Your part presses a pen upright against the flat front of a plotter's slide. Any pen from 8 to 12 mm across must fit without an adjustment, and a user should see the pen through it. 200 a year, indoors.

Take z out from the slide's face, x upward and y sideways from its middle. The face is 60 high and 58 wide. It has four M2 threads, at x = 0 and -25, y = ±25.5, whose mouths can seat a 3 mm shoulder. The pen stands at y = 0 and touches the face.

The pen writes with 2.4 N along its axis and must not slip. Hands will touch the part often.

A vee centres any pen, so I cut a 90° vee down the middle of a clear polycarbonate block and let springs press it on. The block is 33 high, 59 wide and 13 thick, milled and then polished to be seen through.

With a 10 mm pen it stands 3 mm off the face. An 8 mm pen brings it 2.4 mm closer, which still leaves 0.6 mm, so the pen is always what it rests on.

Four shoulder screws guide it in 3.4 mm holes. Above a 2 mm ledge these widen to 5.5 mm, for a spring of 4.8 mm and the screw's 5 mm head. Together the springs press with about 18 to 50 N, several times what a 2.4 N push needs.

The vee's root has a 3 mm radius and 5.2 mm of material behind it. At 50 N it sees 25 x 21 / (33 x 5.2² / 6) = 3.5 MPa, low for polycarbonate.

Hands will touch the block often, and plain milling would leave its edges sharp. So its outer edges, the vee's among them, and the mouths of the four wide holes have a 0.3 mm chamfer, cut before the polishing.

CAD program (FreeCAD, mm):

```python
"""Pen holder. Four springs press its vee on any pen from 8 to 12, with about 18 to 50 N: under 4 MPa over the vee's root."""

import math
import FreeCAD as App
import Part
from FreeCAD import Vector

CLEAR = {3: 3.4}
EDGE_BREAK = 0.3  # on cut edges that a hand meets
WING = 29
TOOL_FACE_SCREWS = [(x, y) for x in (-25, 0) for y in (-25.5, 25.5)]
PEN_D = 10

# x from the middle of the slide's face, heights out from that face
X = (-29, 4)
GAP = 3
SEAT = 5
TOP = 16
SINK = 5.5
APEX = PEN_D / 2 * (1 + math.sqrt(2))
ROOT = 3

length = X[1] - X[0]
half_width = WING + 0.5
holder = Part.makeBox(length, 2 * half_width, TOP - GAP, Vector(X[0], -half_width, GAP))

# The vee, with its rounded root
t = ROOT / math.sqrt(2)
left = Vector(X[0], -APEX, 0)
right = Vector(X[0], APEX, 0)
root_left = Vector(X[0], -t, APEX - t)
root_top = Vector(X[0], 0, APEX - 2 * t + ROOT)
root_right = Vector(X[0], t, APEX - t)
outline = Part.Wire([
    Part.LineSegment(left, right).toShape(),
    Part.LineSegment(right, root_right).toShape(),
    Part.Arc(root_right, root_top, root_left).toShape(),
    Part.LineSegment(root_left, left).toShape(),
])
holder = holder.cut(Part.Face(outline).extrude(Vector(length, 0, 0)))

# The lengthwise edges between these heights are where the vee's sides run smoothly into its root
lengthwise = [e for e in holder.Edges
              if e.BoundBox.XLength > length / 2
              and min(abs(e.CenterOfMass.z - GAP), abs(e.CenterOfMass.z - TOP)) < 0.01]
holder = holder.makeChamfer(EDGE_BREAK, lengthwise)

ends = [e for e in holder.Edges if min(abs(e.CenterOfMass.x - x) for x in X) < 0.01]
holder = holder.makeChamfer(EDGE_BREAK, ends)

holes = []
for x, y in TOOL_FACE_SCREWS:
    holes.append(Part.makeCylinder(CLEAR[3] / 2, TOP, Vector(x, y, 0)))
    holes.append(Part.makeCylinder(SINK / 2, TOP - SEAT, Vector(x, y, SEAT)))
for hole in holes:
    holder = holder.cut(hole)

mouths = [e for e in holder.Edges
          if isinstance(e.Curve, Part.Circle) and abs(e.CenterOfMass.z - TOP) < 0.01]
holder = holder.makeChamfer(EDGE_BREAK, mouths)  # mouths of the wide holes

result = holder
Part.show(result)
```
